One end of a robot's clear pressure tube carries a viewing dome. The part between tube and dome must seal to both.

Sizes from the tube's end face:

- Tube: outside 114.3; bore 105.6 to a depth of 11, tapering to 104 from 14 to 32. Three 6 mm holes, 120° apart and 8 deep from the end, are there to lock the part in.
- Equipment begins at a depth of 31. A camera post, 35 square, passes through the middle.
- Dome: 80 inside, with a flat rim 98 across and 4 thick. A ring clamps it with six M3 screws on a 106 circle, which enter 6 mm.
- Pressure 0.4 MPa in sea water.
- It must come out with hand tools after a year in place.
- Yearly number: 30.

Two seals in one round part call for turning. It is 6061-T6, anodised against the sea.

The plug is 103.8 in diameter, 0.1 a side inside the tube, and 29 long, which stops 2 short of the equipment. Two grooves with a 98.4 root hold O-rings of 3.5 cord. In the 104 bore they are squeezed 20%, and the second backs up the first. A 105.4 shoulder centres the part in the wider mouth and has three radial M3 threads for screws whose heads stand in the tube's holes, outside the seals.

The collar matches the tube's 114.3 and is 10 thick. That holds M3 threads 7 deep plus the drill's run-out, 8.5 in all. A face groove, 3.3 wide and 1.9 deep, takes a 2.5 cord under the dome's rim. The bore is 80, equal to the dome's inside, so it does not narrow the dome's opening.

Two slots, 2 high, are milled under the collar for a lever.

The model, in CadQuery:

```python
"""Dome flange."""

import cadquery as cq

PITCH = {3: 0.5, 4: 0.7, 5: 0.8, 8: 1.25, 10: 1.5, 12: 1}
LEAD_IN = 0.5
TUBE_D = 114.3
RELIEF_L = 11
PLUG_D, PLUG_L, PLUG_LEAD, PILOT_D, PILOT_L = 103.8, 29, 0.8, 105.4, 10.2
RING_ROOT = 98.4
RING_GROOVE = 4.7
RING_AT = (14.5, 21.5)
LOCK_AT = 8
LOCK_THREAD = 7
LOCK_TURNS = (90, 210, 330)
PRY_D, PRY_W, PRY_DEPTH = 20, 2, 4.3  # two slots under the collar, to lever the plug out
FLANGE_COLLAR, FLANGE_BORE = 10, 80
FACE_GROOVE_IN = 42.1
FACE_GROOVE = (3.3, 1.9)
DOME_SCREW_R = 53
DOME_SCREWS = 6
DOME_THREAD = 7


def tapped(places, d, depth):
    """A blind thread, with the tap drill's hole three pitches deeper."""
    thread = places.circle(d / 2).extrude(-depth)
    drill = places.circle((d - PITCH[d]) / 2).extrude(-(depth + 3 * PITCH[d]))
    return thread.union(drill)


def plug_profile(collar):
    """The outside of the flange, from the plug's end to the outer face."""
    plug, root, rim = PLUG_D / 2, RING_ROOT / 2, TUBE_D / 2
    grooves = [p for z in reversed(RING_AT) for p in ((plug, -z - RING_GROOVE), (root, -z - RING_GROOVE), (root, -z), (plug, -z))]
    return [(plug - PLUG_LEAD, -PLUG_L), (plug, PLUG_LEAD - PLUG_L), *grooves, (plug, -RELIEF_L), (PILOT_D / 2, -PILOT_L), (PILOT_D / 2, 0), (rim, 0), (rim, collar - LEAD_IN), (rim - LEAD_IN, collar)]


PRY_X = (TUBE_D + PRY_D) / 2 - PRY_DEPTH
PRY_SLOTS = [(-PRY_X, 0), (PRY_X, 0)]

inner, outer, floor = FACE_GROOVE_IN, FACE_GROOVE_IN + FACE_GROOVE[0], FLANGE_COLLAR - FACE_GROOVE[1]
flange = (
    cq.Workplane("XZ")
    .polyline([(FLANGE_BORE / 2, -PLUG_L), *plug_profile(FLANGE_COLLAR), (outer, FLANGE_COLLAR), (outer, floor), (inner, floor), (inner, FLANGE_COLLAR), (FLANGE_BORE / 2, FLANGE_COLLAR)])
    .close()
    .revolve(360, (0, 0, 0), (0, 1, 0))
)
flange = flange.cut(cq.Workplane("XY").pushPoints(PRY_SLOTS).circle(PRY_D / 2).extrude(PRY_W))

dome_holes = cq.Workplane("XY", origin=(0, 0, FLANGE_COLLAR)).polarArray(DOME_SCREW_R, 30, 360, DOME_SCREWS)
flange = flange.cut(tapped(dome_holes, 3, DOME_THREAD))

lock_hole = tapped(cq.Workplane("YZ", origin=(PILOT_D / 2, 0, -LOCK_AT)), 3, LOCK_THREAD)
for turn in LOCK_TURNS:
    flange = flange.cut(lock_hole.rotate((0, 0, 0), (0, 0, 1), turn))

result = flange
```
